- This wheel turns a stage's table 2° for each turn of a steel worm.
- Worm: one start, right-handed, normal module 1, pressure angle 20°, pitch diameter 18 mm, outside 20 mm, root 15.5 mm. Its axis is 99 mm from the wheel's and level with the wheel's middle. It can be moved 0.125 mm closer to take up wear.
- Spindle: register 124.02 mm, 10 mm long, under a 156 mm flange. Six M4 screws on a 140 mm circle, at 30° and every 60°, reach 7.5 mm below the flange.
- Room: a 185 mm bore, and 10.5 mm of height under the flange.
- Tooth force 222 N; about 1,200 N if the table jams. Sliding speed up to 0.7 m/s, greased.
- The shop's gear cutter feeds only straight across the rim.
- Needed: 400 a year.

Two degrees a turn from a single-start worm means 180 teeth. I turn the blank from cast bronze tube, drill and tap it, and hob it on its bore with a stock module 1 hob.

CuAl10 runs well against steel and is strong for a bronze. A jam puts about 370 MPa at the root of one tooth loaded at its pitch line: 6 x 1,200 x 1.39 / (5 x 2.34²). Only some 5 mm of the tooth's width carries the load: a spot about 2 mm wide under the round worm, and 1.4 mm to each side. Cast CuAl10 yields near 200 MPa, so as drawn a jam can bend a tooth. Before the wheel is made, the motor's current must be limited so that a jam gives no more than 600 N, which is about 180 MPa and still well over the 222 N of normal work. A stall test should confirm it.

The teeth are helical at the worm's 3.18° lead angle. The rim stays cylindrical because the cutter cannot sink a throat, so new teeth touch on a small spot that running in widens.

A small negative profile shift fits the wheel to the 99 mm centres. It is 182 mm over the tips, with 0.25 mm of clearance at tip and root, so moving the worm 0.125 mm closer cannot bottom the teeth. The tooth gaps are cut 0.04 mm wider for free running. The M4 threads go right through.

The part in build123d (millimetres):

```python
"""Worm wheel. Right-handed helical teeth at the worm's lead angle; running in beds them to the worm."""

from math import acos, asin, atan, cos, degrees, pi, radians, sin, tan
from build123d import *

EDGE = 0.5
MODULE, TEETH, PRESSURE, CENTRES = 1, 180, 20, 99  # normal module, so that a stock hob cuts the wheel
WORM_PD = 18
WHEEL_H, WHEEL_BORE, ROOT_R = 10, 124, 0.3
BACKLASH = 0.04  # as hobbed; moving the worm 0.05 closer leaves about 0.01, or 0.006 degrees at the table
HELIX = degrees(asin(MODULE / WORM_PD))  # the worm's lead angle
LEAD = pi * MODULE / cos(radians(HELIX))
WHEEL_PD, FLANK = TEETH * LEAD / pi, tan(radians(PRESSURE))
SHIFT = (CENTRES - (WHEEL_PD + WORM_PD) / 2) / MODULE
WHEEL_OD, WHEEL_ROOT = (WHEEL_PD + 2 * MODULE * (SHIFT + h) for h in (1, -1.25))
BOLT_PCD = 140
WHEEL_SCREWS = 6


def polar(r, angle):
    return r * cos(radians(angle)), r * sin(radians(angle))


def circle_of(pcd, count, start=0):
    return [polar(pcd / 2, start + 360 * k / count) for k in range(count)]


WHEEL_BOLTS = circle_of(BOLT_PCD, WHEEL_SCREWS, 30)


def turned(profile):
    """A solid of revolution about z, from (diameter, z) corners."""
    with BuildPart() as part:
        with BuildSketch(Plane.XZ):
            Polygon(*[(d / 2, z) for d, z in profile], align=None)
        revolve(axis=Axis.Z)
    return part.part


def eased(d, height, edge):
    """The wall of a bore or rim with both edges chamfered; edge is negative on a rim."""
    return [(d + 2 * edge, 0), (d, abs(edge)), (d, height - abs(edge)), (d + 2 * edge, height)]


def gap_flank(r, side):
    """The point at radius r on one involute flank of a tooth gap."""
    pitch_angle = atan(FLANK / cos(radians(HELIX)))
    angle = acos(WHEEL_PD / 2 * cos(pitch_angle) / r)
    half_gap = (pi / 2 - 2 * SHIFT * FLANK) / TEETH + BACKLASH / WHEEL_PD
    return polar(r, side * degrees(half_gap + tan(angle) - angle - tan(pitch_angle) + pitch_angle))


# The teeth are hobbed straight across the rim instead of sunk into a throat
with BuildSketch() as section:
    with BuildLine():
        left, right = ([gap_flank(d / 2, side) for d in (WHEEL_ROOT, WHEEL_PD, WHEEL_OD + MODULE)] for side in (-1, 1))
        for flank in (left, right):
            ThreePointArc(*flank)
        for end in (0, -1):
            Line(left[end], right[end])
    make_face()
    fillet(section.vertices().group_by(Axis.X)[0], ROOT_R)
twist = degrees(WHEEL_H * tan(radians(HELIX)) / (WHEEL_PD / 2))
with BuildPart() as gap:
    loft([Pos(Z=k * WHEEL_H) * Rot(Z=(k - 0.5) * twist) * section.face() for k in (-0.1, 1.1)])
with BuildPart() as wheel:
    add(turned([(WHEEL_OD, 0), (WHEEL_OD, WHEEL_H), *reversed(eased(WHEEL_BORE, WHEEL_H, EDGE))]))
    with PolarLocations(0, TEETH, 180 / TEETH):
        add(gap.part, mode=Mode.SUBTRACT)
    with Locations(WHEEL_BOLTS):
        Hole(4 / 2)

result = wheel.part
```
